Each side of a scrubbing machine has an opening low down, beside the drive wheel, through which the end of a swinging squeegee comes out in bends. Something has to close it against splashes and still let the squeegee through.

Datum: y rearward from the drive axle, z up from the floor. It mounts on the outside of a plastic band whose face is at x = 428 from the centreline and leans in by 3 degrees. Two M5 screws are at (−38, 172) and (122, 172), and the band's next one is at (282, 172). The band's lower edge is at z = 103, and from y = −2 it rises to 148 at y = 58, runs level to y = 282 and is back at 103 at y = 335. The front bumper ends at y = −112.

The squeegee's end, top at z = 96, comes forward and outward from behind, past x = 428 near y = 267 and x = 483 near y = 124, to x = 495 near y = 65, thousands of times a year. Water, detergent and grit. Make 800 a year, for left and right.

Only a part that folds can close this gap, so it is a flat flap of 3 mm rubber, laser-cut. The same piece serves both sides, turned over.

It spans y = −94 to 340, which leaves 18 mm to the bumper and covers the whole arch, to 5 mm behind its rear end. The lower edge hangs 27 mm above the floor. At the squeegee's widest point the flap must go out 67 mm over the 52 mm between the arch's edge and the squeegee's top, a fold of about 52 degrees.

The squeegee's end comes out past the band's face near y = 267, about 70 mm ahead of the flap's rear edge, so it meets the rubber from inside and pushes it out. Whether it always slides by without catching has to be tested. Three 5.5 mm holes take the screws.

That is why the flap keeps its full depth to the rear. If it ended at y = 140, the squeegee's end would already stand about 50 mm outside it on getting there and would run against its edge, and the last 195 mm of the arch would stay open to splashes.

The third screw, at (282, 172), holds the flap's 3 mm as well as the band. The band's designer is asked to make it an M5 × 14, like the other two, in place of an M5 × 12.

CAD program (build123d, mm):

```python
"""Side flap, drawn flat: x is the machine's y, y is its z, and the thickness runs out from the band's face at z = 0."""

import math
from build123d import *

SILL_MID, SILL_PITCH, SILL_SCREW_Z = 202, 160, 172
FLAP_T = 3
FLAP_SIDE = [(-94, 27, 6), (340, 27, 10), (340, 180, 4), (-94, 180, 4)]  # it ends behind the arch, so that the squeegee's end always meets it from inside


def outline(corners, inset=0.0):
    """A face through corners (u, v) or (u, v, radius), moved inward by inset."""
    spots = [Vector(c[0], c[1]) for c in corners]
    hand = math.copysign(1, sum(a.cross(b).Z for a, b in zip(spots, spots[1:] + spots[:1])))
    ends = []
    for k, corner in enumerate(corners):
        come, go = (spots[k] - spots[k - 1]).normalized(), (spots[(k + 1) % len(spots)] - spots[k]).normalized()
        turn = math.atan2(come.cross(go).Z, come.dot(go))
        left = (Vector(-come.Y - go.Y, come.X + go.X)).normalized()
        tip = spots[k] + left * (hand * inset / math.cos(turn / 2))
        radius = corner[2] - inset * hand * math.copysign(1, turn) if len(corner) > 2 else 0
        back = radius * math.tan(abs(turn) / 2)
        ends.append((tip - come * back, tip + left * math.copysign(radius / math.cos(turn / 2) - radius, turn), tip + go * back) if radius > 0 else (tip,))
    edges = []
    for here, there in zip(ends, ends[1:] + ends[:1]):
        if len(here) == 3:
            edges.append(Edge.make_three_point_arc(*here))
        if (there[0] - here[-1]).length > 1e-4:
            edges.append(Edge.make_line(here[-1], there[0]))
    face = Face(Wire(edges))
    return face if face.normal_at().Z > 0 else -face


SILL_SCREWS = [SILL_MID + (k - 1.5) * SILL_PITCH for k in range(4)]

with BuildPart() as flap:
    extrude(outline(FLAP_SIDE), FLAP_T)
    with Locations(*[(y, SILL_SCREW_Z) for y in SILL_SCREWS[:3]]):
        Hole(5.5 / 2)

result = flap.part
```
